- Inner side wall of a delivery robot's tray bay; 3,000 a year.
- Datum: robot centre and floor; the wall's face is at x = 194.
- Ends: the parts below and above stop at z = 444.8 and 1,037.2.
- Edges: meet a white pillar rim at x = 205 (foot) to 213, with a half depth of 137 at the foot and 110 above z = 640.
- Column: face at x = 214, 20 mm thick. 4.2 mm tapping screws come through it at z = 580, 790 and 1,010, in holes of 5.8, 4.5 and 5.8 mm.
- Tray ledges, 140 by 8 mm, pass through at z = 483.5, 683.5 or 843.5; spare place at 893.5.
- Lamps, 96 by 19 mm, at z = 524, 724 and 924; their boards are screwed at x = 207, y = ±57.
- Speaker, 42 mm, at z = 968; screws at x = 207, y = ±27.
- Pillar shell screws: x = 214, y = ±86, z = 473 and 997.
- Spills, wiping, 15 to 40 °C.

Nearly everything in the bay's side passes through this wall or hangs on it, so one moulding carries all the seats. It is black ABS, 3 mm thick, and rolls over at both edges to meet the white rim. The mould opens toward the bay, and all bosses point the other way.

Heat sets the ends. From the middle screw to the foot is 344 mm, and 25 K lengthen that by about 0.8 mm. So the liner stops 1.2 mm short of its neighbours at both ends. The middle screw places it, and the other two float in the column's wider holes.

Slots of 144 by 10 mm let a ledge through with 1 mm above and below. The spare slot is 180 mm long with round ends. The lamps get openings with 0.2 mm all round and a flat seat behind. The speaker sounds through 31 holes of 3.5 mm. The pillar's screws sit in deep cups, with their heads below the face.

The part in CadQuery (millimetres):

```python
"""Liner."""

import math
import cadquery as cq

WALL = 3
SEAM = 0.4
LONG_SEAM = 1.2  # at the ends of liners and pillars, which vary in length and grow with heat
PILLAR_R = 247
PILLAR_Z = 445
HEAD_Z = 1037
BAY_X, RIM_X, RIM_Y = 194, 213, 110
PILLAR_EDGE_R = 16
ROLL, ROLL_FULLNESS = 21, 4.5  # how the black faces roll over to the white rim
PILLAR_ROWS = [(425, 202), (PILLAR_Z, 205), (480, 208.5), (540, 211.5), (620, 212.8), (700, RIM_X)]
FLARE_Z, FLARE_R = 640, 600  # below this the pillar widens into the waist
ARCH_DRAFT = 0.012  # slope of the face at its top, from the middle toward both edges, to match the head above
ACCESS_D = 6.5
TRAY_ZS = (485, 685, 845)
SPARE_TRAY_Z = 895
LIGHT_ZS, LIGHT = (524, 724, 924), (96, 19)
LIGHT_SCREW_Y, LIGHT_BOARD_X = 57, 207
SPEAKER_Z, GRILLE_PITCH, GRILLE_HOLE = 968, 6.5, 3.5
GRILLE_FRAME, GRILLE_GROOVE = (60, 52, 7), (1, 0.4)  # the fine line round the grille
SPEAKER_SCREW_Y = 27
PILLAR_SCREW_Y, PILLAR_SCREW_ZS, PILLAR_SCREW_X = 86, (997, TRAY_ZS[0] - 12), 214
LINER_SCREW_ZS = (580, 790, 1010)
SLOT_H, SLOT_L, SPARE_SLOT_L = 10, 144, 180
TRAY_FLOOR, TRAY_WALL = 10, 2.5
TRAY_FRAME_T = 5
COLUMN_X = 214
ADAPTER_T = 8
SIDES = (-1, 1)


def between(rows, at):
    """The row at that value of its first column, on smooth curves that never overshoot the given rows."""
    k = min(max(sum(r[0] <= at for r in rows) - 1, 0), len(rows) - 2)
    rate = lambda i, c: (rows[i + 1][c] - rows[i][c]) / (rows[i + 1][0] - rows[i][0])
    step = rows[k + 1][0] - rows[k][0]
    t, out = min(max((at - rows[k][0]) / step, 0), 1), []
    for c in range(1, len(rows[0])):
        pairs = [(rate(max(i - 1, 0), c), rate(min(i, len(rows) - 2), c)) for i in (k, k + 1)]
        p, q = (2 * a * b / (a + b) * step if a * b > 0 else 0 for a, b in pairs)
        out.append((1 + 2 * t) * (1 - t) ** 2 * rows[k][c] + t * (1 - t) ** 2 * p + t * t * (3 - 2 * t) * rows[k + 1][c] + t * t * (t - 1) * q)
    return out


def spaced(points, count):
    """Points at even steps along a fine line."""
    run = [0]
    for a, b in zip(points, points[1:]):
        run.append(run[-1] + (b - a).Length)
    out = [points[0]]
    for k in range(1, count - 1):
        s = run[-1] * k / (count - 1)
        i = sum(r <= s for r in run) - 1
        out.append(points[i] + (points[i + 1] - points[i]) * ((s - run[i]) / (run[i + 1] - run[i])))
    return [*out, points[-1]]


def sunk(grid, depth):
    """The sections of a face, moved that deep into the wall, each within its own plane."""
    out = []
    for i, row in enumerate(grid):
        normal = (row[len(row) // 2] - row[0]).cross(row[-1] - row[0]).normalized()
        before, after, moved = grid[max(i - 1, 0)], grid[min(i + 1, len(grid) - 1)], []
        for j, point in enumerate(row):
            along = row[min(j + 1, len(row) - 1)] - row[max(j - 1, 0)]
            inward = normal.cross(along).normalized()
            lean = abs(along.cross(after[j] - before[j]).normalized().dot(inward))
            moved.append(point + inward * (depth / max(lean, 0.6)))
        out.append(moved)
    return out


def curve(points):
    return cq.Edge.makeSpline(points, parameters=list(range(len(points))))


def skin(grid):
    """A wall behind the face through these sections."""
    wires = []
    for a, b in zip(grid, sunk(grid, WALL)):
        wires.append(cq.Wire.assembleEdges([curve(a), cq.Edge.makeLine(a[-1], b[-1]), curve(b[::-1]), cq.Edge.makeLine(b[0], a[0])]))
    return cq.Solid.makeLoft(wires)


def filled(grid, depth):
    """All that lies deeper than depth behind the face, as far out as the pillar."""
    wires = []
    for row in sunk(grid, depth):
        back = [row[-1], *(cq.Vector(PILLAR_R, p.y, p.z) for p in (row[-1], row[0])), row[0]]
        wires.append(cq.Wire.assembleEdges([curve(row), *(cq.Edge.makeLine(a, b) for a, b in zip(back, back[1:]))]))
    return cq.Solid.makeLoft(wires)


def roll(depth, reach):
    """The share of its full half depth that a black face has reached so far from the bay."""
    return (1 - (1 - min(max(depth / reach, 0), 1)) ** 2) ** (1 / ROLL_FULLNESS)


def crowded(k, count):
    """0 to 1, in steps that crowd toward both ends."""
    t = (1 - math.cos(math.pi * k / count)) / 2
    return t * t * (3 - 2 * t)


def pillar_half(z):
    return RIM_Y + FLARE_R - math.sqrt(FLARE_R**2 - max(FLARE_Z - z, 0) ** 2)


def pillar_rim(z):
    """x and y of the pillar's white rim."""
    x, centre_y = between(PILLAR_ROWS, z)[0], pillar_half(z) - PILLAR_EDGE_R
    centre_x = math.sqrt((PILLAR_R - PILLAR_EDGE_R) ** 2 - centre_y**2)
    return x, centre_y + math.sqrt(PILLAR_EDGE_R**2 - (x - centre_x) ** 2)


def liner_grid():
    """The right liner, in level sections."""
    grid, low, high = [], PILLAR_Z - SEAM / 2 + LONG_SEAM, HEAD_Z + SEAM / 2 - LONG_SEAM
    for z in (low + (high - low) * k / 20 for k in range(21)):
        x, y = pillar_rim(z)
        full = y / roll(x - BAY_X, ROLL)
        half = [(h, full * roll(h, ROLL)) for h in ((x - BAY_X + 4) * crowded(k, 120) for k in range(121))]
        draft = ARCH_DRAFT * min((z - low) / (high - low), 1) ** 12  # toward its top it takes on the head's draft
        half = [(h + y * draft * max(1 - h / ROLL, 0), y) for h, y in half]
        grid.append(spaced([cq.Vector(BAY_X + h, -y, z) for h, y in half[::-1]] + [cq.Vector(BAY_X + h, y, z) for h, y in half[1:]], 45))
    return grid


def bay(inset, z1):
    """What the white shells of the pillars leave open, through the whole robot."""
    heights = range(PILLAR_ROWS[0][0], PILLAR_ROWS[-1][0] + 1, 25)
    rim = [(between(PILLAR_ROWS, z)[0], z) for z in heights]
    return (
        cq.Workplane("XZ")
        .spline(rim)
        .lineTo(RIM_X, z1)
        .lineTo(-RIM_X, z1)
        .lineTo(-RIM_X, heights[-1])
        .spline([(-x, z) for x, z in rim[::-1]])
        .close()
        .extrude(400, both=True)
        .translate((-inset, 0, 0))
    )


def boss(foot, way, length, d, taper=1.0):
    """A cone with draft: d across at foot, growing along way."""
    return cq.Solid.makeCone(d / 2, d / 2 + length * math.tan(math.radians(taper)), length, cq.Vector(*foot), cq.Vector(*way))


def rod(foot, way, length, d):
    return cq.Solid.makeCylinder(d / 2, length, cq.Vector(*foot), cq.Vector(*way))


def side_plane(x, z=0):
    """An upright sketch plane at x that looks toward +x."""
    return cq.Workplane("YZ", origin=(x, 0, z))


LENS_SEAT_X = BAY_X + WALL + 0.6
LEDGE_TOP = TRAY_FLOOR - TRAY_WALL - TRAY_FRAME_T  # above a tray's lower edge
ADAPTER_ZS = [z + LEDGE_TOP - ADAPTER_T / 2 for z in (*TRAY_ZS, SPARE_TRAY_Z)]

grid = liner_grid()
liner = cq.Workplane(obj=skin(grid)).intersect(bay(SEAM, 1300))

# behind the face: seats for lenses and speaker, bosses for light boards, speaker, column and pillar
lights = [(0, z) for z in LIGHT_ZS]
liner = liner.union(side_plane(LENS_SEAT_X).pushPoints(lights).slot2D(LIGHT[0] + 7, LIGHT[1] + 7).extrude(-2))
liner = liner.union(side_plane(LENS_SEAT_X, SPEAKER_Z).circle(22).circle(19.5).extrude(-2))
small = [(LIGHT_BOARD_X, s * LIGHT_SCREW_Y, z) for s in SIDES for z in LIGHT_ZS] + [(LIGHT_BOARD_X, s * SPEAKER_SCREW_Y, SPEAKER_Z) for s in SIDES]
large = [(COLUMN_X, 0, z) for z in LINER_SCREW_ZS]
cups = [(PILLAR_SCREW_X, s * PILLAR_SCREW_Y, z) for s in SIDES for z in PILLAR_SCREW_ZS]
bosses = [boss(foot, (-1, 0, 0), foot[0] - BAY_X - 2, d) for feet, d in ((small, 6), (large, 8.5)) for foot in feet]
liner = liner.union(cq.Workplane().newObject(bosses))
behind = filled(grid, WALL / 2)
liner = liner.union(cq.Workplane().newObject([boss(foot, (-1, 0, 0), foot[0] - BAY_X, 10).intersect(behind) for foot in cups]))
cuts = [boss((BAY_X + WALL, *foot[1:]), (1, 0, 0), 20, d, 0.5) for feet, d in ((small, 2.2), (large, 3.1)) for foot in feet]
cuts += [boss((x - 2.5, y, z), (-1, 0, 0), 20, ACCESS_D - 0.4) for x, y, z in cups] + [rod(foot, (-1, 0, 0), 3, 3.2) for foot in cups]

openings = side_plane(BAY_X - 1)
holes = [
    (GRILLE_PITCH * (i + j / 2), GRILLE_PITCH * j * math.sin(math.pi / 3))
    for i in range(-3, 4)
    for j in range(-3, 4)
    if i * i + i * j + j * j <= 7
]
liner = (
    liner.cut(openings.pushPoints([(0, z) for z in ADAPTER_ZS[:-1]]).rect(SLOT_L, SLOT_H).extrude(11).edges("|X").fillet(1.5))
    .cut(side_plane(BAY_X - 1, ADAPTER_ZS[-1]).slot2D(SPARE_SLOT_L, SLOT_H).extrude(11))
    .cut(side_plane(BAY_X - 1).pushPoints(lights).slot2D(LIGHT[0] + SEAM, LIGHT[1] + SEAM).extrude(11))
    .cut(side_plane(BAY_X - 1, SPEAKER_Z).pushPoints(holes).circle(GRILLE_HOLE / 2).extrude(11))
)

width, height, corner = GRILLE_FRAME
line, depth = GRILLE_GROOVE
frame = side_plane(BAY_X - 1, SPEAKER_Z).rect(width, height).extrude(1 + depth).edges("|X").fillet(corner)
island = side_plane(BAY_X - 1, SPEAKER_Z).rect(width - 2 * line, height - 2 * line).extrude(1 + depth).edges("|X").fillet(corner - line)
liner = liner.cut(frame.cut(island))

result = liner.cut(cq.Workplane().newObject(cuts))
```
